The lower of two plates, 45 mm apart, that form a six-rotor drone's hub. Datum: hub centre, x right as seen from the front, y rearward.

- Six arm mounts, every 60° from x: M4 screws 80 and 148 mm out, 22.3 mm either side.
- Four leg sockets: M4 at x ±93, y ±47.5 and ±80.5. Legs of 22.2 mm pass through at x ±101.6, y ±64, leaning outward 20° in x.
- Power board above: M3 at radius 46, at 30°, 150° and 270°. Its terminals at x ±20, y ±5.3 are fed from below.
- Feed-lead clips beneath, 10 mm wide, centred at x ±49.5; M4 at y ±16.8. Leads mustn't touch a cut edge.
- Belly: M3 at x ±22, y ±118. Camera: 3.5 mm screws at x ±7, y −140.
- Sensor leads, two of 2.5 mm, pass at x 0, y 88.
- Room: 160 mm radius.
- Bending across the hub: 220 N m, shared with the upper plate.
- 60 a year, outdoors.

Everything here is a hole or an edge in one plane, and 60 a year pay for no tool, so the plate is laser-cut from 2.28 mm 6061-T6 and anodised.

As one skin of a sandwich it takes 220 N m / 47.3 mm = 4.7 kN, about 16.5 MPa across the middle at y 0, where the openings leave 124 mm of the width. That leaves room for large openings:

- A 76 mm well under the board lets the feed leads rise. Two notches, 24 mm wide, widen it to 92 mm. They stop at x ±46, while the clips begin at ±44.5, so each clip reaches 1.5 mm past the edge and holds its leads off it.
- Of two 30 mm windows, the rear one passes the sensor leads and the front one only saves mass. At 44 mm, their edges would run through the middle of four inner arm screws' holes, at x ±20.7, y ±80.4, and leave them half open; 30 mm leaves 4.8 mm of metal beside each hole.
- Six 48 × 28 mm slots between the arm screws save mass.
- The leg holes are 27 × 24 mm slots, because a leaning tube needs about 24.5 mm in x through this thickness.

The outline runs straight from arm to arm, 312 mm across, with 8 mm corners.

The model, in FreeCAD:

```python
"""Lower plate. z = 0 is its underside, 24.78 mm below the hub's centre; the arm plane lies midway between the two plates."""

import math
import FreeCAD as App
import Part
from FreeCAD import Vector

ARMS = 6
CLEAR = {2: 2.4, 2.5: 2.9, 3: 3.4, 3.5: 3.9, 4: 4.5, 5: 5.5}  # clearance holes, ISO 273
TAPPER_D = 3.5
PLATE_T = 2.28
HUB_HALF = 22.5  # to the inner face of each plate
LOBE_R, LOBE_W = 156, 60
LEAD_WELL_D = 76
LIGHTENING_R, LIGHTENING = 114, (48, 28)
CLAMP_RS = (80, 148)
CLAMP_BOLT_Y = 22.3
BOARD_SCREW_R = 46
TERMINAL_Y = 5.3
LEAD_WINDOW_Y = 88
LEAD_WINDOW_D = 30  # leaves 4.8 mm of metal beside the inner arm screws' holes
CLIP_W = 10
CLIP_SCREW = 11.5
MAIN_CLIP_X = 49.5
LEAD_NOTCH_W, LEAD_NOTCH_R, CLIP_OVERHANG = 24, 4, 1.5  # the main leads' clips reach past the plate's edge and keep the leads off it
BELLY_SCREWS = (44, 236)
BRACKET_Y = -140
BRACKET_SCREW_X = 7
SPLAY = 20
LEG_X, LEG_Y = 93, 64  # where a leg's axis meets the arm plane
BLOCK_BOLT_Y = 16.5
LEG_HOLE = 24
ARM_ANGLES = [360 / ARMS * k for k in range(ARMS)]


def polar(r, angle, across=0):
    """The point r out along a direction and across to its left."""
    c, s = math.cos(math.radians(angle)), math.sin(math.radians(angle))
    return r * c - across * s, r * s + across * c


def corners(size):
    return [(i * size[0] / 2, j * size[1] / 2) for i in (1, -1) for j in (1, -1)]


def holes(diameter, spots):
    return [Part.makeCylinder(diameter / 2, PLATE_T, Vector(x, y, 0)) for x, y in spots]


def slot(length, width, spot, angle=0):
    """A round-ended slot, length overall, centred on spot."""
    r = width / 2
    h = length / 2 - r
    wire = Part.Wire([
        Part.makeLine(Vector(-h, -r, 0), Vector(h, -r, 0)),
        Part.Arc(Vector(h, -r, 0), Vector(h + r, 0, 0), Vector(h, r, 0)).toShape(),
        Part.makeLine(Vector(h, r, 0), Vector(-h, r, 0)),
        Part.Arc(Vector(-h, r, 0), Vector(-h - r, 0, 0), Vector(-h, -r, 0)).toShape(),
    ])
    solid = Part.Face(wire).extrude(Vector(0, 0, PLATE_T))
    solid.Placement = App.Placement(Vector(*spot, 0), App.Rotation(Vector(0, 0, 1), angle))
    return solid


def round_corners(solid, radius):
    """Fillet the upright edges."""
    return solid.makeFillet(radius, [e for e in solid.Edges if e.BoundBox.ZLength > PLATE_T / 2])


FIXING_SCREWS, PINCH_SCREWS = ([(r, y) for r in CLAMP_RS] for y in (-CLAMP_BOLT_Y, CLAMP_BOLT_Y))
LEGS = [(side, side * LEG_X, y) for side in (1, -1) for y in (-LEG_Y, LEG_Y)]
BLOCK_BOLTS = [(x, y + dy) for _, x, y in LEGS for dy in (-BLOCK_BOLT_Y, BLOCK_BOLT_Y)]
BOARD_SCREWS = [polar(BOARD_SCREW_R, a + 30) for a in ARM_ANGLES[::2]]
BRACKET_SCREWS = [(-BRACKET_SCREW_X, BRACKET_Y), (BRACKET_SCREW_X, BRACKET_Y)]
MAIN_CLIPS = corners((2 * MAIN_CLIP_X, 2 * TERMINAL_Y))


def on_all_arms(spots):
    return [polar(r, a, y) for a in ARM_ANGLES for r, y in spots]


def hub_outline():
    points = [Vector(*polar(LOBE_R, a, y), 0) for a in ARM_ANGLES for y in (-LOBE_W / 2, LOBE_W / 2)]
    plan = Part.Face(Part.makePolygon(points + points[:1])).extrude(Vector(0, 0, PLATE_T))
    plan = round_corners(plan, 8)
    cuts = holes(CLEAR[4], on_all_arms(FIXING_SCREWS + PINCH_SCREWS) + BLOCK_BOLTS)
    cuts += [slot(*LIGHTENING, polar(LIGHTENING_R, a), a) for a in ARM_ANGLES]
    return plan.cut(cuts)


notch_l = 2 * (MAIN_CLIP_X - CLIP_W / 2 + CLIP_OVERHANG)
well = Part.makeCylinder(LEAD_WELL_D / 2, PLATE_T)
well = well.fuse(Part.makeBox(notch_l, LEAD_NOTCH_W, PLATE_T, Vector(-notch_l / 2, -LEAD_NOTCH_W / 2, 0)))
well = round_corners(well.removeSplitter(), LEAD_NOTCH_R)

cuts = [well]
cuts += holes(LEAD_WINDOW_D, [(0, LEAD_WINDOW_Y), (0, -LEAD_WINDOW_Y)])
cuts += holes(CLEAR[3], BOARD_SCREWS + corners(BELLY_SCREWS))
cuts += holes(CLEAR[TAPPER_D], BRACKET_SCREWS)
cuts += holes(CLEAR[4], [(x, y + math.copysign(CLIP_SCREW, y)) for x, y in MAIN_CLIPS])
drift = (HUB_HALF + PLATE_T / 2) * math.tan(math.radians(SPLAY))
cuts += [slot(LEG_HOLE + 3, LEG_HOLE, (x + side * drift, y)) for side, x, y in LEGS]

result = hub_outline().cut(cuts)
Part.show(result)
```
